- Cross beam under the joint between two pool table slates; the joint runs along its centre line.
- Datum: centre of the top face.
- Carried at both ends by beech beams 100 mm wide and 130 mm deep, whose inner faces are 820 mm apart. All tops are flush.
- Two M10 levelling screws at mid-length, 30 mm either side of the joint, one for each slate. Their heads are 30 mm across and 4 mm thick and start flush. The screws are 75 mm long, heads included, and run in screw-in insert nuts, 16 mm outside and 25 mm long; they are turned from below, by a key in their lower ends.
- Worst load: 890 N at the middle, with no more than 0.5 mm of sag.
- Dry indoor use, out of sight.
- Fitted on site with hand tools.
- Quantity: 600 a year.

A sag of 0.5 mm over 820 mm calls for a stiff wood and some depth. Beech, 120 wide and 60 deep, sags 890 x 820³ / (48 x 13,000 x 2.16 million) = 0.36 mm. The width also leaves wood outside both leveller recesses.

Both levellers fall on the section with the highest bending. With their holes taken out, the stress there is about 4 MPa, still small for beech.

The beam is 900 mm long, so each end sits 40 mm into its neighbour. Its ends are rounded to 10 mm, to drop into routed housings. Two countersunk 5.5 mm holes at each end take wood screws from above, which keeps the heads below the slate.

The 32 mm leveller recesses are 8 mm deep. The 14 mm holes below them are pilots for the insert nuts, and run through because the screws stand 15 mm out below the beam, where the key reaches them. The piece is sawn, routed and drilled, with no finish.

The part in FreeCAD (millimetres):

```python
"""Middle beam."""

import FreeCAD as App
import Part
from FreeCAD import Vector

TIMBER_L = 1020
LONG_W = 100
MIDDLE_W, MIDDLE_T, SEAT_L, SEAT_R = 120, 60, 40, 10
LONG_Y = (TIMBER_L - LONG_W) / 2
SEAT_Y = LONG_Y - LONG_W / 2
MIDDLE_SCREW_GRID = (70, 2 * SEAT_Y + SEAT_L - 4)
RECESS_D, LEVELLER_SINK = 32, 8  # counterbores for the levellers' heads
LEVELLERS = [(372, 0), (432, 0)]
SLATE_L = 804
M10_PILOT = (14, 30)
MIDDLE_CLEAR = 5.5

length = 2 * (SEAT_Y + SEAT_L)
beam = Part.makeBox(
    MIDDLE_W, length, MIDDLE_T, Vector(-MIDDLE_W / 2, -length / 2, -MIDDLE_T)
)
upright = [e for e in beam.Edges if abs(e.tangentAt(e.FirstParameter).z) > 0.99]
beam = beam.makeFillet(SEAT_R, upright)

holes = []
for x, y in LEVELLERS:
    x -= SLATE_L / 2
    holes.append(Part.makeCylinder(M10_PILOT[0] / 2, MIDDLE_T, Vector(x, y, -MIDDLE_T)))
    holes.append(
        Part.makeCylinder(RECESS_D / 2, LEVELLER_SINK, Vector(x, y, -LEVELLER_SINK))
    )

# 90 degree countersinks, twice the clearance hole across
for x in (-MIDDLE_SCREW_GRID[0] / 2, MIDDLE_SCREW_GRID[0] / 2):
    for y in (-MIDDLE_SCREW_GRID[1] / 2, MIDDLE_SCREW_GRID[1] / 2):
        holes.append(
            Part.makeCylinder(MIDDLE_CLEAR / 2, MIDDLE_T, Vector(x, y, -MIDDLE_T))
        )
        holes.append(
            Part.makeCone(0, MIDDLE_CLEAR, MIDDLE_CLEAR, Vector(x, y, -MIDDLE_CLEAR))
        )

result = beam.cut(holes).removeSplitter()
Part.show(result)
```
